A tabletop robot arm needs a trim ring round the neck of its foot, just under the turning shoulder, that also shows the base joint's zero position. The neck is 96 mm in diameter and 8 mm high, and rises from a ledge 102 mm across. Four bolt notches, 13 mm wide and centred at 0, 90, 180 and 270°, run up the foot's side to that ledge. The shoulder, 100 mm across, turns 0.5 mm above the neck's top. At the joint's zero the mark on the shoulder stands at 0°, and the ring's mark belongs right below it. The ring carries no load, but it gets wiped, knocked and strapped over in rental use; 1,500 are needed a year.

The ring only has to look right, survive knocks and stay clear of the shoulder, so I mould it in PC-ABS; 1,500 a year pay for a simple mould, while turning a thin ring this wide wastes most of the stock.

It is 8 mm high, flush with the neck's top, which keeps the 0.5 mm gap. Outside it tapers from 102.6 mm at the ledge to 100.6 mm at the top, close to the shoulder's 100 mm. The wall goes from about 3 mm to 2 mm. The bore, 96.7 mm below and 96.5 mm above, leaves 0.25 to 0.35 mm round the neck for adhesive, so no screws or clips are needed.

Four shallow scallops, 0.6 mm deep at the underside, carry on the line of the bolt notches and run out in the taper. The zero mark is a notch in the outer face, 2 mm wide, 3 mm high and open to the top, where it is 0.6 mm deep. It stands at 0°, right below the shoulder's mark at the joint's zero. Midway between two scallops, at -135°, it would have the plain face to itself, but would meet the shoulder's mark 135° away from zero, and whoever set the joint by the two marks would set it wrong. The scallop at 0° has all but run out where the notch begins. Scallops and notch are drafted, so everything leaves a plain two-part mould along the axis.

CAD program (build123d, mm):

```python
"""Base ring."""

import math
from build123d import *


def polar(radius, *angles):
    return [(radius * math.cos(math.radians(a)), radius * math.sin(math.radians(a))) for a in angles]


def around(diameter, count, first=0):
    return polar(diameter / 2, *(first + 360 * k / count for k in range(count)))


SHOULDER_HEIGHT = 187
GAP = 0.5  # between two links
TAPER = math.tan(math.radians(1))  # draft of the scallops
MARK = 2  # width of the zero mark
SHOULDER_LENGTH = 154  # from the shoulder's bend axis down to its lower end
FOOT_CONE = 24.5
FOOT_NECK = 96
RING = 102
RING_MARK_ANGLE, SCALLOP = 0, 0.6  # the grey ring's zero mark, below the shoulder's at the joint's zero, and the depth to which the notches run out in its flare
FOOT_TOP = SHOULDER_HEIGHT - SHOULDER_LENGTH - GAP
BOLTS = around(110, 4)
NOTCH = 13


def turned(profile, mode=Mode.ADD):
    """Revolves a closed profile of (diameter, z) about Z."""
    revolve(Face(Wire.make_polygon([(d / 2, 0, z) for d, z in profile])), Axis.Z, mode=mode)


high, flare = FOOT_TOP - FOOT_CONE, RING + 0.6
with BuildPart() as ring:
    turned([(FOOT_NECK + 0.7, 0), (flare, 0), (RING - 1.4, high), (FOOT_NECK + 0.5, high)])
    with Locations((0, 0, high / 2)), PolarLocations((flare + NOTCH) / 2 - SCALLOP, len(BOLTS)):
        Cone(NOTCH / 2, NOTCH / 2 + high * TAPER, high, mode=Mode.SUBTRACT)
    with BuildSketch(Plane.XY.offset(high)), PolarLocations(RING / 2 - 0.3, 1, RING_MARK_ANGLE):
        Rectangle(MARK, MARK)
    extrude(amount=-3, taper=3, mode=Mode.SUBTRACT)

result = ring.part
```
